In the roof of a small air cylinder, a hardened 5.95 mm rod slides 5.25 mm up and down through this bearing, greased for life, some three million times a year. Taking the roof as z = 0 with z up, the aluminium housing offers an 11.5 mm seat up to a shoulder at z = 1.85, and above it an open 8.6 mm recess whose rod seal the bearing must shut in. A spring of 11.4 mm outside and 9.0 mm inside diameter pushes up against its underside at z = 0 with 35 to 51 N. An off-centre workpiece can load it sideways with about 1,040 N at 8 bar; 1,500 are needed a year.

Phosphor bronze runs well on hardened steel with little grease. The bush is turned from bar, with bore, collar and shoulder in one chucking, so that they are true to each other.

The seat is only 1.85 mm deep, too short to guide a rod. So the collar fills the seat, and a sleeve of 8.2 mm hangs down inside the spring with 0.4 mm to spare all round. That makes the bearing 6 mm long. The side load then gives 1,040 / (6 x 5.7) = 30 MPa, which is high for a sliding bearing but comes while the rod is held still. Wear needs a test.

The collar is 0.04 mm larger than its seat. It is pressed up to the shoulder, closes the seal's recess and gives the spring its face, and the spring backs up the press fit. The 6 mm bore gives the rod 0.05 mm of play before pressing. The press fit closes the bore by about 0.01 mm within the collar, which leaves about 0.04 mm there, and the rod still slides freely.

CAD program (CadQuery, mm):

```python
"""Guide bush. The cylinder's roof, z = 0 in the brief, lies at z = 22.45 here; z is up in both."""

import cadquery as cq

ROOF_Z = 22.45
ROD_D = 6
ROD_GROOVE_Z = 24.3
SEAT_D = 11.5
BUSH_PRESS = 0.04
BUSH_L, BUSH_D, BUSH_LEAD = 6, 8.2, 0.3


def half_section(*points):
    """The section of a turned shape, from (diameter, z) points."""
    return cq.Workplane("XZ").polyline([(d / 2, z) for d, z in points]).close()


collar, bottom, c = SEAT_D + BUSH_PRESS, ROD_GROOVE_Z - BUSH_L, BUSH_LEAD
bush = half_section(
    (ROD_D, bottom), (BUSH_D - 2 * c, bottom), (BUSH_D, bottom + c), (BUSH_D, ROOF_Z), (collar, ROOF_Z),
    (collar, ROD_GROOVE_Z - c), (collar - 2 * c, ROD_GROOVE_Z), (ROD_D + 2 * c, ROD_GROOVE_Z), (ROD_D, ROD_GROOVE_Z - c)
).revolve(360, (0, 0, 0), (0, 1, 0))

result = bush
```
